Between the gear and the motor of a robot joint, a cover must hold the motor shaft's locating bearing and keep the gear's grease in. Heights are from the upper face of the fixed gear ring. That ring is 110 mm across, sits in a 110 mm housing bore, and is held by twelve M5 cap screws on a 100 mm circle, which also pass through the cover. Inside 82 mm, the flexing gear turns right up to height 0. The bearing is a sealed 6805 (25 x 37 x 7 mm) and lies from 2.5 to 9.5 mm; a 28.8 mm hub turns just below it. The motor's winding, 83 to 124 mm in diameter, begins at 10.5 mm. The shaft pushes with up to 270 N either way. Yearly need: 100 covers.

The cover has 10.5 mm of height and must centre the bearing on the gear. I turn it from 6061-T6, with the 109.97 mm rim and the 36.99 mm bearing seat in one chucking, so the two run true to each other.

The underside is relieved by 1 mm inside 84 mm, which keeps it off the flexing gear. A 1.5 mm shoulder with a 34 mm opening supports the bearing's outer ring and clears the turning hub by 2.6 mm.

Thrust the other way needs a clamp. The top therefore ends at 9.3 mm, 0.2 mm below the bearing's face, so a ring on four M3 screws presses on the bearing and not on the cover. Their threads lie on a 47 mm circle, inside the winding. They run right through to the grease, so the screws go in with thread locker, which seals them.

The 0.2 mm allows for the bearing's width: a 6805 may be 0.12 mm under its 7 mm, and the narrowest still stands 0.08 mm proud. With the top at 9.4 mm it would lie 0.02 mm below it, loose under the ring.

The M5 heads are sunk to stay under the winding. Their counterbores leave only 0.5 mm of rim, which the housing's bore backs.

The part in build123d (millimetres):

```python
"""Base gear cover. Height 0, the upper face of the fixed gear ring, is z = -11 here."""

from dataclasses import dataclass
from functools import cache
from build123d import *

CLEARANCE = {2.5: 2.9, 3: 3.4, 4: 4.5, 5: 5.5, 6: 6.6, 8: 9, 10: 11}
COUNTERBORE = {3: 6, 4: 8, 5: 9, 6: 11, 8: 15}
LEAD_IN = 0.5
SLIP = 0.03
SEAT_PRESS = 0.01
BONDED_JOURNAL = 0.02  # ground so far under its bearing's bore, for retaining compound
BAND_STRETCH = 0.02


@dataclass(frozen=True)
class Size:
    """One size of joint. Z is its axis, with the cap up and the output down; its port opens along +X at z = 0."""

    name: str
    d: float  # housing
    out: float  # centre to the output seam
    port: float  # centre to the port's face
    wall: float
    blend: float  # between port and barrel
    rim: float  # height of the slanted rim on the axis
    top: float  # crown of the cap
    band: tuple  # seam band: width, thickness
    spigot: float
    seam: tuple  # seam screws: thread, count, length; locating pin
    seal: tuple  # bore, outside, width
    cross: tuple  # crossed roller bearing: bore, inner ring, outside, width
    cross_circle: float  # the screws of its outer ring
    flange: tuple  # screws: thread, circle
    gear: tuple  # catalogue size, circular spline: outside, width; length; cup
    gear_screws: tuple  # thread, circle
    boss: tuple  # flexspline boss: outside, thickness, thread, circle
    boss_pins: tuple  # its two dowels: diameter, circle
    ball: tuple  # sealed rotor bearing: name, bore, inner ring, outside, width
    stator: tuple  # outside, bore, stack, end winding
    circlip: tuple  # DIN 471: groove, thickness
    rotor_bore: float
    tube: tuple  # wire tube: outside, bore
    brake_r: float
    star_arm: float  # width of the brake star's arms, taken on the axis
    post_r: float
    board_d: float
    window: tuple  # cable window: diameter, height
    torque: tuple  # N m: motor, joint rated, joint peak
    speed: float
    amps: float  # rms in a phase, at peak torque and 80% through the gear
    kv: float  # the winding: rpm for each volt of crest between two leads
    lead_d: float  # a phase lead
    brake_spring: float  # N; the star then slips at three times what arm and payload drive back through the gear
    grams: tuple  # gear, crossed roller bearing, motor

    r = property(lambda j: j.d / 2)
    inner_r = property(lambda j: j.r - j.wall)
    play = property(lambda j: 0.08 if j.spigot > 80 else 0.06)
    band_bore = property(lambda j: round((j.d - 2 * j.band[1]) * (1 - BAND_STRETCH)))
    spigot_bore = property(lambda j: j.spigot - 4 * j.seam[0])
    mouth_z = property(lambda j: -j.out + 1 + j.seal[2])
    cross_z = property(lambda j: j.mouth_z + j.cross[3])
    spline_z = property(lambda j: j.cover_z - j.gear[2])
    cover_z = property(lambda j: j.cross_z + j.gear[3])
    front_z = property(lambda j: j.cover_z + 2.5)
    cover_top = property(lambda j: j.front_z + j.ball[4])
    stack_z = property(lambda j: j.cover_top + 1 + j.stator[3])
    seat_z = property(lambda j: j.stack_z + j.stator[2] + 0.5)
    star_z = property(lambda j: j.seat_z + j.stator[3] + 1)
    deck_z = property(lambda j: j.star_z + STAR_T + 3)
    rear_z = property(lambda j: j.deck_z + 0.8)
    deck_top = property(lambda j: j.deck_z + PLATE_T)
    hub_top = property(lambda j: j.rear_z + j.ball[4] + PRELOAD_T + 1.5)
    ring_z = property(lambda j: (j.hub_top + 0.5, j.hub_top + 1 + RING_T))
    ring_d = property(lambda j: j.ball[3] + 6)
    spacers = property(lambda j: (15 if j.heavy else 12, 8))  # under and over the drive board
    board_z = property(lambda j: j.deck_top + j.spacers[0])
    boss_z = property(lambda j: j.board_z + BOARD_T + j.spacers[1])
    plate_r = property(lambda j: (j.stator[0] / 2 + j.inner_r) / 2)
    heavy = property(lambda j: j.amps > CONTACT_AMPS)
    bus_wires = property(lambda j: 3 if j.heavy else 2)  # wires and contacts to a pole: 25.5 A for the arm's 20, 17 A for the wrists' 13.5
    shaft_bore = property(lambda j: j.tube[0] + 1.5)
    tube_seat = property(lambda j: j.tube[0] - 1)
    journals = property(lambda j: (j.ball[1] + SEAT_PRESS, j.ball[1] - BONDED_JOURNAL))  # front, rear
    ring_seat = property(lambda j: j.ball[1] - 1)
    pilot_top = property(lambda j: j.cross_z + 3)
    brake_seat = property(lambda j: j.ball[1] + 3)
    clamp_circle = property(lambda j: j.ball[3] + 10)
    port_depth = property(lambda j: j.band[0] + 0.5)
    seam_z = property(lambda j: (1 - j.band[0]) / 2)
    dish_z = property(lambda j: -j.out + j.seam_z + j.seam[0] / 2 + 1)


LARGE = Size("Base", d=150, out=82, port=94, wall=4, blend=11, rim=60, top=95, band=(14, 3), spigot=132, seam=(5, 8, 16, 4),
             seal=(120, 138, 6), cross=(26, 96, 126, 24), cross_circle=112, flange=(8, 76), gear=(32, 110, 14, 40, 82), gear_screws=(5, 100), boss=(52, 6, 8, 40), boss_pins=(5, 45),
             ball=(6805, 25, 28.8, 37, 7), stator=(129, 80, 20, 7), circlip=(26.6, 1.5), rotor_bore=38, tube=(18, 15),
             brake_r=44, star_arm=13, post_r=58, board_d=132, window=(25, 45), torque=(4.2, 330, 433), speed=120, amps=22, kv=47, lead_d=2.4, brake_spring=900, grams=(890, 1500, 1250))
CONTACT_AMPS = 8.5  # what a Micro-Fit contact bears
GEAR_SCREWS = 12
CLAMP_NIP = 0.2  # the bearing stands so far proud of the top; it may be 0.12 narrow
CLAMP_SCREW = (3, 6)
CLAMP_SCREWS = 4
STAR_T = 1.5
PLATE_T = 5
RING_T = 2.5
BOARD_T = 1.6
PRELOAD_T = 1


def half_section(*corners):
    """A sketch in the XZ plane through corners (r, z), to revolve about Z. A third number chamfers its corner."""
    points = []
    for k, (r, z, *chamfer) in enumerate(corners):
        here = Vector(r, z)
        neighbours = (corners[k - 1], corners[(k + 1) % len(corners)])
        points += [here + (Vector(*n[:2]) - here).normalized() * chamfer[0] for n in neighbours] if chamfer else [here]
    with BuildSketch(Plane.XZ) as sketch:
        Polygon(*points, align=None)
    return sketch.sketch


def sink(*outline):
    """Cuts a hole of this outline (diameter, depth) down from each current location."""
    points = [(0, 0, -outline[0][1]), *((d / 2, 0, -depth) for d, depth in outline)]
    points += [(0, 0, -outline[-1][1])] if outline[-1][0] else []
    add(Solid.revolve(Face(Wire.make_polygon(points)), 360, Axis.Z), mode=Mode.SUBTRACT)


def hole(d, depth):
    sink((d, 0), (d, depth))


def counterbored(m, depth, head):
    sink((COUNTERBORE[m], 0), (COUNTERBORE[m], head), (CLEARANCE[m], head), (CLEARANCE[m], depth))


DOWN = Rot(180, 0, 0)


def circle_of(d, count, z, start=0, down=False):
    """Places on a bolt circle, facing up or down."""
    return [Rot(0, 0, start + 360 * k / count) * Pos(d / 2, 0, z) * (DOWN if down else Pos()) for k in range(count)]


def gear_holes(j, z):
    return circle_of(j.gear_screws[1], GEAR_SCREWS, z, 180 / GEAR_SCREWS)


def tap_all(threads):
    for m, places, depth in threads:
        with Locations(places):
            hole(m, depth)


def clamp_ring_holes(j, z):
    return circle_of(j.clamp_circle, CLAMP_SCREWS, z)


@cache
def make_gear_cover(j):
    """Holds the rotor shaft's locating bearing, and with that bearing's seals shuts in the gear's grease."""
    r, relief, seat, m = (j.gear[1] - SLIP) / 2, j.gear[4] / 2 + 1, (j.ball[3] - SEAT_PRESS) / 2, j.gear_screws[0]
    top = j.cover_top - CLAMP_NIP
    with BuildPart() as part:
        revolve(half_section((relief, j.cover_z + 1), (relief, j.cover_z), (r, j.cover_z, LEAD_IN), (r, top), (seat, top, LEAD_IN), (seat, j.front_z),
                             (seat - 1.5, j.front_z), (seat - 1.5, j.cover_z + 1)), Axis.Z)
        with Locations(gear_holes(j, j.cover_top)):
            counterbored(m, j.cover_top - j.cover_z, m)
        tap_all([(CLAMP_SCREW[0], clamp_ring_holes(j, top), top - j.cover_z)])
    return part.part


result = make_gear_cover(LARGE)
```
